This is the fixed, replaceable toothed jaw of a pipe wrench, carried on a soft aluminium handle.

- Datum: the seat's inner corner, at the shoulder. Distances run along the seat toward the mouth, heights square to it.
- Seat: about 42 mm long, 26 mm wide. Shoulder 4.5 mm high, with a 0.5 mm radius in the corner.
- Slot in the seat: 9 mm wide, 16.5 mm deep from 27 mm outward; toward the shoulder it rises on a 25 mm radius and runs out at 3.5 mm.
- Cross pin: 5 mm spring pin, 23 mm along, 7 mm below the seat.
- Opposing jaw, shut: tooth tips from 10.5 mm above the seat at 3.8 mm along to 15.1 mm at 47.6 mm. Pitch 4 mm, depth 1.5 mm, leaning toward the shoulder. The jaws should close tooth into gap at the inner end.
- Load: 24 kN onto the seat, 14 kN toward the shoulder, through steel pipe.
- Heat treatment: one hardening only.
- Quantity: 20,000 a year, for wet sites.

Teeth that bite steel must be hard, while the body under them must not crack, and there is only one hardening to get both. Case-hardening steel 16MnCr5 does it: the teeth are carburised to about 58 HRC, and the same quench and temper leaves the rest at 35–38 HRC.

The blank is forged, then seat, lug, end and teeth are milled and the sides ground to 25 mm. The tooth tips stand 11.5 mm above the seat, so the innermost one enters the opposing teeth by about 1 mm when shut. Eleven teeth at 4 mm pitch lean toward the mouth, against the other row.

The end face meets the shoulder and carries the 14 kN; a small chamfer clears the corner's radius. The lug is 8.8 mm thick, 0.1 mm clear on each side, and starts 12 mm from the shoulder with a rounded corner that follows the slot's run-out. It only locates the jaw and holds the pin. Its root keeps a 0.5 mm radius, against cracks in the quench. Level with the seat, this radius would ride on the slot's sharp edges and hold the jaw 0.2 mm off, so it lies at the bottom of a relief, 0.6 mm deep and 1.1 mm wide, milled into the seat along each side of the lug. The lug's sides run straight to 0.1 mm past the seat, and the slot's edges clear even when the lug lies against one side. The reliefs leave 7 of the seat's 8 mm on each side, which raises the mean pressure from 36 to 41 MPa, still low for the aluminium.

CAD program (CadQuery, mm):

```python
"""Heel jaw. The origin is the seat's inner corner, in the jaw's middle plane; -Y runs along the seat toward the mouth, and -X is up from the seat."""

from math import cos, radians, sin
import cadquery as cq

JAW_T, TOOTH_PITCH, TOOTH_SLOPE, ROOT_R = 25, 4, 30, 0.5
FORGE_DRAFT, STOCK, GRIND = 7, 1, 0.4  # stock to cut and to grind
HEEL_L, HEEL_H, HEEL_TEETH, HEEL_TOOTH_Y = 43.5, 11.5, 11, -3
HEEL_DRAFT, HEEL_R, HEEL_STOCK = 5, 1.5, 2.2  # stock at the parting, on teeth, seat and end
LUG_T = 8.8
LUG_H = 13.5
LUG_END = -12
RELIEF_W, RELIEF_DEPTH = 1.1, 0.6  # in the seat, along each side of the lug
PIN_D = 5
PIN_X = 7
PIN_Y = -23


def outline(corners):
    """A sketch through corners (x, y, radius)."""
    points = [c[:2] for c in corners]
    shape = cq.Sketch().polygon([*points, points[0]])
    for x, y, r in corners:
        if r:
            shape = shape.reset().vertices(cq.selectors.NearestToPointSelector((x, y, 0))).fillet(r)
    return shape.reset()


def tooth_line(x, y, count, way):
    """Roots and tips of square-cornered teeth that look along way * X and lean along way * Y; the first tip is at x, y."""
    slope = radians(TOOTH_SLOPE)
    depth, run = TOOTH_PITCH * sin(slope) * cos(slope), TOOTH_PITCH * cos(slope) ** 2
    return [c for i in range(count + 1) for c in ((x - way * depth, y + way * (i * TOOTH_PITCH - run), ROOT_R), (x, y + way * i * TOOTH_PITCH, 0))]


def tooth_gaps(x, y, count, way):
    """What is cut away in front of a row of teeth; its end flanks run out."""
    line, slope, out = tooth_line(x, y, count, way)[:-1], radians(TOOTH_SLOPE), way * 3 * TOOTH_PITCH
    first, last = line[0], line[-1]
    return outline([(first[0] + out * cos(slope), first[1] - out * sin(slope), 0), *line, (last[0] + out * sin(slope), last[1] + out * cos(slope), 0)])


def heel_half():
    """The heel jaw as forged, above the parting."""
    lug = [(-2, HEEL_R - HEEL_L, 0), (LUG_H, HEEL_R - HEEL_L, 2), (LUG_H + 2, LUG_END + STOCK, 12), (-2, LUG_END + STOCK, 0)]
    # the lug's side, round at its root
    side = (
        cq.Workplane(origin=(STOCK, -HEEL_L, LUG_T / 2 + STOCK))
        .box(JAW_T, HEEL_L, JAW_T, centered=False)
        .edges("|Y")
        .fillet(2.5)
    )
    # the block that takes the teeth
    block = (
        cq.Workplane(origin=(-HEEL_H / 2, (HEEL_STOCK - HEEL_L) / 2, 0))
        .placeSketch(cq.Sketch().rect(HEEL_H + 2 * HEEL_STOCK, HEEL_L + HEEL_STOCK).vertices().fillet(HEEL_R).reset())
        .extrude(JAW_T / 2 + GRIND, taper=HEEL_DRAFT)
    )
    return cq.Workplane().placeSketch(outline(lug)).extrude(LUG_T, taper=FORGE_DRAFT).cut(side).union(block) if False else (
        cq.Workplane().placeSketch(outline(lug)).extrude(JAW_T, taper=FORGE_DRAFT).cut(side).union(block)
    )


heel = heel_half().mirror("XY", union=True)
heel = heel.intersect(cq.Workplane().box(HEEL_L, 3 * HEEL_L, JAW_T))  # ground sides

# The seat on each side of the lug; the relief takes the radius at the lug's root up above the sharp edges of the handle's slot. Corners are (x, z, radius)
seat = [(-RELIEF_DEPTH, LUG_T / 2, ROOT_R), (JAW_T, LUG_T / 2, 0), (JAW_T, JAW_T, 0), (0, JAW_T, 0),
        (0, LUG_T / 2 + RELIEF_W, 0), (-RELIEF_DEPTH, LUG_T / 2 + RELIEF_W, ROOT_R)]
seat_cut = cq.Workplane("XZ", origin=(0, HEEL_L, 0)).placeSketch(outline(seat)).extrude(3 * HEEL_L)
heel = heel.cut(seat_cut).cut(seat_cut.mirror("XY"))

# The seat behind the lug, the end that meets the shoulder, and a chamfer between them
end = [(-ROOT_R, 0, 0), (0, -ROOT_R, 0), (0, LUG_END, ROOT_R), (JAW_T, LUG_END, 0), (JAW_T, 5, 0), (-JAW_T, 5, 0), (-JAW_T, 0, 0)]
heel = heel.cut(cq.Workplane().placeSketch(outline(end)).extrude(JAW_T, both=True))

teeth = tooth_gaps(-HEEL_H, HEEL_TOOTH_Y, HEEL_TEETH, -1)
heel = heel.cut(cq.Workplane().placeSketch(teeth).extrude(JAW_T, both=True))
heel = heel.cut(cq.Workplane(origin=(PIN_X, PIN_Y, 0)).circle(PIN_D / 2).extrude(JAW_T, both=True))

result = heel
```
